Please design the fixed core of a drone's outrunner motor. It carries the stator and both shaft bearings and stands on a plastic pod. Four motors a drone make 6,000 a year.

The pod's deck is z = 0, the shaft's axis vertical. The deck has a 16.1 mm recess, 1.6 mm deep. Four M3 screws come up through it on a 30 mm circle, at 45°, and stand 3.5 mm proud. Three phase leads pass at 16 mm from the axis, on the -x side midway between two screws, in a 7.5 mm grommet made for 4 mm of thickness.

The stator has a 17.04 mm bore and occupies z = 6.3 to 14.3; its windings hang down to z = 4.7. The two bearings are 13 x 5 mm. The lower starts at z = -1.5, the upper ends at z = 15.2, and a loose spacer keeps their outer rings apart. The rotor's hub turns above z = 16.6.

The rotor pulls up with 35 N, which reaches the outer rings from below, and turns with up to 0.9 N m. Spray gets in.

The bearings must lie in line and square to the deck, or the rotor wobbles in a narrow air gap. I turn the piece from 6061-T6 and cut bearing bore, pilot and mounting face in one chucking. Anodising protects it from spray.

One straight bore of 13 mm, with a light press, takes both bearings and the spacer from below. It ends in a lip at z = 15.2 with an 11.4 mm opening. The upward pull runs from the lower outer ring through the spacer and the upper ring to this lip. It is 0.8 mm thick: 35 N / (π x 13 x 0.8 mm²) = 1.1 MPa in shear.

The tube outside is 17 mm across, which leaves 2 mm of wall and a bonding gap for the stator. A 20 mm step at z = 6.3 sets the stator's height. The tube ends at z = 16, clear of the rotor's hub.

The flange is 42 mm across and 4 mm thick. That suits the grommet, gives the screws their thread and stays 0.7 mm under the windings.

CAD program (FreeCAD, mm):

```python
"""Motor base. Carries the stator and both bearings. The pod's deck, z = 0 in the brief, lies at z = 16 here."""

import math
import FreeCAD as App
import Part
from FreeCAD import Vector

POD_DECK = 16
MOTOR_CIRCLE = 30
MOTOR_WIRE_X = -16
MOTOR_WIRE_D = 7.5
BASE_D, BASE_TOP, BASE_PILOT, BASE_LOW, BEARING_TUBE, BEARING_TOP, TUBE_TOP = 42, 20, 16, 14.5, 17, 31.2, 32
BEARING_OD = 13
BEARING_LIP = 11.4
BEARING_GRIP = 0.006
STATOR_LOW = 22.3


def polar(radius, degrees):
    return radius * math.cos(math.radians(degrees)), radius * math.sin(math.radians(degrees))


def ring_of(radius, count, first=0):
    return [polar(radius, first + 360 * k / count) for k in range(count)]


MOTOR_SCREWS = ring_of(MOTOR_CIRCLE / 2, 4, 45)


def base_outside():
    pilot, tube = BASE_PILOT / 2, BEARING_TUBE / 2
    return [(pilot - 0.3, BASE_LOW), (pilot, BASE_LOW + 0.3), (pilot, POD_DECK), (BASE_D / 2, POD_DECK), (BASE_D / 2, BASE_TOP), (tube + 1.5, BASE_TOP), (tube + 1.5, STATOR_LOW),
            (tube, STATOR_LOW), (tube, TUBE_TOP - 0.5), (tube - 0.5, TUBE_TOP)]


def base_bore():
    """Both bearings go in from below; the lip takes the thrust."""
    seat = (BEARING_OD - BEARING_GRIP) / 2
    return [(seat + 0.3, BASE_LOW), (seat, BASE_LOW + 0.3), (seat, BEARING_TOP), (BEARING_LIP / 2, BEARING_TOP), (BEARING_LIP / 2, TUBE_TOP)]


corners = [Vector(r, 0, z) for r, z in [*base_outside(), *base_bore()[::-1]]]
profile = Part.Face(Part.makePolygon(corners + corners[:1]))
base = profile.revolve(Vector(0, 0, 0), Vector(0, 0, 1), 360)

holes = [Part.makeCylinder(3 / 2, BASE_TOP - POD_DECK, Vector(x, y, POD_DECK)) for x, y in MOTOR_SCREWS]
holes.append(Part.makeCylinder(MOTOR_WIRE_D / 2, BASE_TOP - POD_DECK, Vector(MOTOR_WIRE_X, 0, POD_DECK)))

result = base.cut(holes)
Part.show(result)
```
